- A mast 60 square stands inside a square post on a driverless truck, 10 behind the inside of the post's front wall. This piece fills that gap, so that the clamp screws can pull mast and wall together.
- Four M6 clamp screws pass through, at x ±15 from the centre line and heights 1,208 and 1,312 above the floor.
- A steel cap closes the post at height 1,332. The piece can be welded to its underside.
- Two 3 mm lamp cables enter through the front wall on the centre line, at heights 1,254 and 1,296. They run down between wall and mast to below 1,185.
- The mast's head sways with up to 35 N m.
- Inside width of the post: 80. 300 a year.

Without solid metal in the gap, the screws would only bend the post's wall inward. A laser-cut plate 10 thick fills it exactly, and S355 plate comes in that thickness.

The sway of 35 N m acts over the 104 between the screw rows, about 340 N, so the plate must back both rows. It runs from 1,194 up to the cap and is 52 wide, which keeps it within the mast's flat face.

The cables need a way down the middle. A slot 13 wide, open at the bottom, rises to 1,303, just above the upper cable's entry. The screw holes of 6.6 lie 5 outside it. Above the slot the plate stays whole, and is welded to the cap there, so it can't drop when the screws are out.

CAD program (CadQuery, mm):

```python
"""Post packer. Hangs from the cap, between the post's front and the mast."""

import cadquery as cq

POST_W = 90
POST_WALL = 5
POST_TOP = 1335
SHEET_T = 3
MAST_W = 60
MAST_Z = 1185
MAST_SLOT = 15
CLAMP_Z = (1208, 1312)
SIGNAL_Z = 1254
SHELF_Z = 1135
CAMERA_Z = 1020
CLEARANCE = {3: 3.4, 4: 4.5, 5: 5.5, 6: 6.6, 8: 9, 10: 11, 12: 13.5}
SIDES = (-1, 1)


def rect(x0, x1, z0, z1, r):
    return (
        cq.Workplane("XZ")
        .center((x0 + x1) / 2, (z0 + z1) / 2)
        .rect(x1 - x0, z1 - z0)
        .extrude(PACKER_T)
        .edges("|Y")
        .fillet(r)
    )


CLAMP_HOLES = [(s * MAST_SLOT, z) for s in SIDES for z in CLAMP_Z]
POST_WAYS = {"spot": 1296, "signal": SIGNAL_Z, "sounder": SHELF_Z + 30, "camera": CAMERA_Z, "screen": 715}
PACKER_T = (POST_W - MAST_W) / 2 - POST_WALL

packer = rect(-MAST_W / 2 + 4, MAST_W / 2 - 4, CLAMP_Z[0] - 14, POST_TOP - SHEET_T, 3)
packer = packer.cut(rect(-6.5, 6.5, MAST_Z - 20, POST_WAYS["spot"] + 7, 6))  # way for the lamps' cables
packer = packer.cut(
    cq.Workplane("XZ").pushPoints(CLAMP_HOLES).circle(CLEARANCE[6] / 2).extrude(PACKER_T)
)

result = packer
```
